Wrapped food products travel on a 300 mm belt to a robot. Over a 600 mm stretch before the pick they must not wander off sideways. Design the guide that runs along each edge.

It sits on the flat tops of the conveyor's side tubes. These are 30 mm wide, 340 mm apart between centres, and 2 mm lower than the belt's surface. M5 threads lie on each tube's centre line, 70, 270 and 570 mm from the end of the guided length nearer the robot. On one side a second bar is stacked on top, held by longer screws through the first two positions.

Products are up to 50 mm high and only brush along the guide. Film must not snag, and the running belt must not touch it. Wiped wet every day. 80 a year.

Film slides on HDPE without catching, and the loads are slight, so the guide is a plain bar sawn from HDPE strip, with one end and the top's edges milled. Bent sheet metal would have edges to hem.

It is 600 mm long, 24 mm wide and 30 mm high. Centred on the tube, its inner face is 158 mm from the belt's middle, so it clears the belt's edge by 8 mm and leaves a lane of 316 mm. It stands 28 mm above the belt, more than half the height of the tallest product.

Three 5.5 mm holes match the threads in the tube. Their counterbores are 10 mm wide and 10 deep, so the screw heads lie well below the top. Nothing there can catch film, and a second bar can lie flat on it.

No hole crosses the bar. Nothing needs to go through it, and a hole at mid-height would open into the lane 13 mm above the belt, where its edge can catch film.

Products meet the end farther from the robot first, and one that hangs more than 8 mm over the belt's edge would strike a square end and snag. So both sides of that end are tapered by 8 mm over the last 30 mm, which opens the lane's mouth to 332 mm and lets the same bar serve either side. A product that hangs up to 16 mm over the belt's edge is led in.

Film can catch on sharp edges too, so the taper's upright corners are rounded by 3 mm and the top's edges by 1 mm. The foot's edges stay square. They lie on the tube, 2 mm below the belt's surface, where a rounding would only leave a groove for dirt. Under the second bar the top's rounding does leave such a groove, 1 mm high along both sides, and the daily wipe must reach into it.

The part in FreeCAD (millimetres):

```python
"""Side guide."""

import FreeCAD as App
import Part
from FreeCAD import Vector

Y = Vector(0, 1, 0)
Z = Vector(0, 0, 1)
CLEAR = {3: 3.4, 4: 4.5, 5: 5.5, 6: 6.6, 8: 9, 10: 11, 16: 17.5}  # ISO 273 medium
GUIDE_BAR = (24, 30)
GUIDE_BARS = {  # from, to, screws
    "Side guide": (1690, 2290, (1760, 1960, 2260)), "Upper guide": (1730, 1990, (1760, 1960)),
    "Infeed guide": (2770, 3060, (2800, 2940)), "End block": (895, 975, (910, 960)),
}
GUIDE_BAR_HOLES = {"Upper guide": (1840, 1895)}
SIDE_HOLE = 6
LEAD_IN, LEAD_R, TOP_R = (30, 8), 3, 1  # taper along and across, where products come in; its upright corners; the top's edges


def holes(shape, mouths, way, d, depth):
    """Round holes that start at the mouths and go along way."""
    return shape.cut([Part.makeCylinder(d / 2, depth, Vector(*mouth), way) for mouth in mouths])


def screwed_bar(length, w, h, xs, d, sunk):
    """A plastic bar on z = 0, with counterbored holes along it."""
    bar = Part.makeBox(length, w, h, Vector(0, -w / 2, 0))
    bar = holes(bar, [(x, 0, h) for x in xs], -Z, CLEAR[d], h)
    return holes(bar, [(x, 0, h) for x in xs], -Z, 2 * d, sunk)


name = "Side guide"

(start, end, xs), (w, h) = GUIDE_BARS[name], GUIDE_BAR
length, side, (lead, deep) = end - start, w / 2, LEAD_IN
bar = screwed_bar(length, w, h, [x - start for x in xs], 5, 10)
for x in GUIDE_BAR_HOLES.get(name, ()):
    bar = holes(bar, [(x - start, -w / 2, h / 2)], Y, SIDE_HOLE, w)

points = [(0, -side), (length - lead, -side), (length, deep - side), (length, side - deep), (length - lead, side), (0, side)]
outline = Part.makePolygon([Vector(x, y, 0) for x, y in points + points[:1]])
plan = Part.Face(outline).extrude(Vector(0, 0, h))
corners = [e for e in plan.Edges if e.BoundBox.ZLength > h - 0.01 and e.CenterOfMass.x > 1]
plan = plan.makeFillet(LEAD_R, corners)

bar = bar.common(plan).removeSplitter().Solids[0]
top = [e for e in bar.Edges if isinstance(e.Curve, Part.Line) and e.CenterOfMass.z > h - 0.01]
bar = bar.makeFillet(TOP_R, top)

result = bar
Part.show(result)
```
